- Upright body of a pipetting module. It holds the rail and lead screw on which a head moves 190 mm up and down. A machine has a left and a right module, mirrored; 300 columns a year.
- Datum: lead screw axis and the column's mid-height. "Inboard" is towards the pipetting head.
- Carriage: flat upright face 27 mm behind the axis. Two M4 tapped holes 22 mm inboard, 101 mm below and 50 mm above mid-height, the same for both modules. The column's inboard edge is pushed against the 7 mm head of a stop screw, centred 30.5 mm inboard and 106 mm below mid-height.
- Rail: 12 mm wide, 248 mm long, ten M3 screws at 25 mm. Its back lies 9 mm outboard and its centreline 21 mm in front.
- Slide: spans 34.5 mm in front to 10 mm behind. From 7.5 mm in front backwards, beside the rail, it reaches 10.5 mm outboard.
- End plates close top and bottom, 250 mm apart, each on two M3 screws 59.5 mm in front and 23.5 mm behind.
- Load: 80 N upwards, 58 mm inboard.
- Service: the module comes off sideways on loosened screws.

The slide needs a straight rail seat and an open side, so the column is a channel, 30 x 90 mm and 250 mm long. I have the section extruded in 6063, saw it to length, mill the rail seat flat and anodise it.

The load's 80 x 58 = 4.6 N m reaches the web through the rail. The web is 3.5 mm thick and clears the slide by 1 mm; under the rail it grows to 6 mm, which also gives the M3 screws their thread. The front and rear lips are 7 mm thick, which leaves 2 mm of metal beside each end-plate thread.

The rear lip runs 12 mm further inboard and carries the mounting slots. They are 4.5 mm high and open at the edge, so the module slides off its loosened screws. There are four, at 50 and 101 mm above and below the middle. Turned over, the same column therefore fits the other side.

The slots end 19 mm inboard, 1 mm clear of a 4 mm screw, so the column meets the stop before its mounting screws. Ending at 20 mm, they would leave no gap. A gap of 0.5 mm could be used up: 0.2 mm by the spacing of the carriage's holes, 0.2 mm by the slot's depth and 0.1 mm by a stop screw whose head is 0.2 mm small.

The model, in CadQuery:

```python
"""Column. The origin lies at mid-height, 18 mm in front of the lead screw axis; x runs outboard and y to the rear."""

import cadquery as cq

SIDES = (-1, 1)
CLEAR = {2.5: 2.9, 3: 3.4, 4: 4.5, 5: 5.5, 8: 9}  # clearance holes
PLATE = 8
RAIL_12 = dict(w=12, h=8, pitch=25, top=13, gap=3, wide=27, long=45.4, holes=20, deep=3.5)
Z_RAIL_L = 248
COLUMN_W = 30
COLUMN_D = 90
COLUMN_L = 250
LIP = 7
FIN_X = -22
FIN_ZS = (-101, 50)
SEAT_X = 9
Z_RAIL_Y = -3
FIN_EDGE = FIN_X - 5
CAP_HOLES = [(0, s * (COLUMN_D - LIP) / 2) for s in SIDES]


def rail_holes(rail, length):
    n = int((length - 12) // rail["pitch"]) + 1
    return [rail["pitch"] * (k - (n - 1) / 2) for k in range(n)]


def column_section():
    """Two fine grooves run down the front."""
    w, d = COLUMN_W / 2, COLUMN_D / 2
    web, y = w - 3.5, Z_RAIL_Y
    grooves = [(u + k, 1 - abs(k) - d) for u in (-7, 12) for k in (-1, 0, 1)]
    return [(-w, -d), *grooves, (w, -d), (w, d), (FIN_EDGE, d), (FIN_EDGE, d - LIP), (web, d - LIP), (web, y + 10), (SEAT_X, y + 8),
            (SEAT_X, y - 8), (web, y - 10), (web, LIP - d), (-w, LIP - d)]


column = (
    cq.Workplane("XY", origin=(0, 0, -COLUMN_L / 2))
    .polyline(column_section())
    .close()
    .extrude(COLUMN_L)
    .edges("|Z")
    .fillet(0.5)
)

rail_screws = (
    cq.Workplane("YZ", origin=(SEAT_X, 0, 0))
    .pushPoints([(Z_RAIL_Y, z) for z in rail_holes(RAIL_12, Z_RAIL_L)])
    .circle(3 / 2)
    .extrude(PLATE)
)
column = column.cut(rail_screws)

fin_slots = (
    cq.Workplane("XY")
    .pushPoints([(FIN_X - 2, COLUMN_D / 2, s * z) for s in SIDES for z in FIN_ZS])
    .box(10, 2 * LIP, CLEAR[4])  # ends 1 clear of the screw, so that the column meets its stop first
)
column = column.cut(fin_slots)

for s in SIDES:
    cap_screws = (
        cq.Workplane("XY", origin=(0, 0, s * COLUMN_L / 2))
        .pushPoints(CAP_HOLES)
        .circle(3 / 2)
        .extrude(-s * 10)
    )
    column = column.cut(cap_screws)

result = column
```
